This pulley turns the ball screw nut that lifts a robot's tool shaft. Distances run from the nut's end face, positive away from the nut. The nut is 37.98 mm across, with four M4 threads on a 31 mm circle in that face, and a 20 mm shaft passes through it. A belt with round teeth at 3 mm pitch, 10 mm wide, runs with its middle at +0.5 mm and comes from a flanged 32-tooth motor pulley; the nut must turn 1.5 times slower. A fixed bearing ring lies at -8.35 mm and another spinning pulley at +12 mm. Nut and pulley are assembled together through a 48 mm hole. Peak torque is 1.44 N m and top speed 3,300 rpm. The maker needs 200 a year.

Forty-eight teeth give the ratio and measure 45.1 mm over the tips, so the pulley passes the 48 mm hole. Flanges would not, and the motor pulley already has them. It is parted from toothed 6061 stock, then bored true to the teeth and drilled.

The belt has to run over the end of the nut, so the pulley is a cup. A 38 mm bore, 7 mm deep, slips over the nut and centres on it, which leaves 2.4 mm of metal under the tooth grooves. The 8 mm floor lies against the nut's face and has a 21 mm hole for the shaft.

Four M4 screws hold it. Their heads are sunk 4.4 mm, so nothing stands out towards the pulley opposite, which stays 4 mm away. At 1.44 N m the screws share only 93 N of friction.

The part in CadQuery (millimetres):

```python
"""Screw pulley."""

import math
import cadquery as cq


def polar(radius, angle, x=0, y=0):
    return x + radius * math.cos(math.radians(angle)), y + radius * math.sin(math.radians(angle))


def circle_of(pcd, count, start=0, x=0):
    return [polar(pcd / 2, start + 360 * k / count, x) for k in range(count)]


CLEAR = {3: 3.4, 4: 4.5, 5: 5.5, 6: 6.6, 8: 9, 12: 13.5}
COUNTERBORE = {3: 6.2, 4: 7.8, 5: 9, 8: 13.5}
LEAD_IN = 0.5
HEAD_SINK = 4.4
BELT_PITCH = 3
CORD_LINE = 0.38
TOOTH_H, TOOTH_R, TOOTH_FILLET = 1.14, 0.88, 0.25  # the round 3GT tooth, which fills its groove
BELTS = {  # teeth of the driver, the driven pulley and the belt; width; height of its middle in the robot's arm (not from the nut's face, and not used here)
    "lift": (32, 48, 139, 10, 52.5), "first": (20, 75, 128, 10, 15.5), "second": (18, 72, 100, 16, 32)}
SCREW_PILOT = 7
SCREW_PULLEY_H = 15
PULLEY_BORE = 21
NUT_CORE_D = 38
SCREW_NUT_HOLES = circle_of(31, 4)


def pitch_r(teeth):
    return teeth * BELT_PITCH / math.tau


def tooth_row(teeth, spot):
    """The points of a closed row of 3GT teeth, two to an arc; spot(along, depth) lays it along a pitch line."""
    drop = TOOTH_H - TOOTH_R - TOOTH_FILLET
    mouth = math.sqrt((TOOTH_R + TOOTH_FILLET) ** 2 - drop ** 2)
    side = [polar(TOOTH_FILLET, angle, -mouth, TOOTH_FILLET) for angle in (-90, -45, math.degrees(math.atan2(drop, mouth)))]
    tooth = [*side, (0, TOOTH_H), *[(-u, depth) for u, depth in side[::-1]], (BELT_PITCH / 2, 0)]
    return [spot(k * BELT_PITCH + u, CORD_LINE + depth) for k in range(teeth) for u, depth in tooth]


def toothed(teeth, z):
    """The section of 3GT pulley stock at height z, with a groove on +x."""
    row = tooth_row(teeth, lambda along, depth: polar(pitch_r(teeth) - depth, math.degrees(along / pitch_r(teeth))))
    outline = cq.Workplane("XY", origin=(0, 0, z)).moveTo(*row[0])
    for middle, end in zip(row[1::2], row[2::2] + row[:1]):
        outline = outline.threePointArc(middle, end)
    return outline.close()


teeth = BELTS["lift"][1]
height = SCREW_PULLEY_H
pilot = SCREW_PILOT
holes = SCREW_NUT_HOLES

top = height - pilot
pulley = toothed(teeth, -pilot).extrude(height)

# seat for the nut, with a lead-in at its mouth
pulley = pulley.faces("<Z").workplane(origin=(0, 0, -pilot)).circle(NUT_CORE_D / 2).cutBlind(-pilot)
pulley = pulley.faces("<Z").wires(cq.selectors.LengthNthSelector(0)).edges().chamfer(LEAD_IN)

# bore and counterbored screw holes, from the top
pulley = pulley.faces(">Z").workplane(origin=(0, 0, top)).hole(PULLEY_BORE)
pulley = (
    pulley.faces(">Z").workplane(origin=(0, 0, top))
    .pushPoints(holes)
    .cboreHole(CLEAR[4], COUNTERBORE[4], HEAD_SINK)
)

result = pulley
```
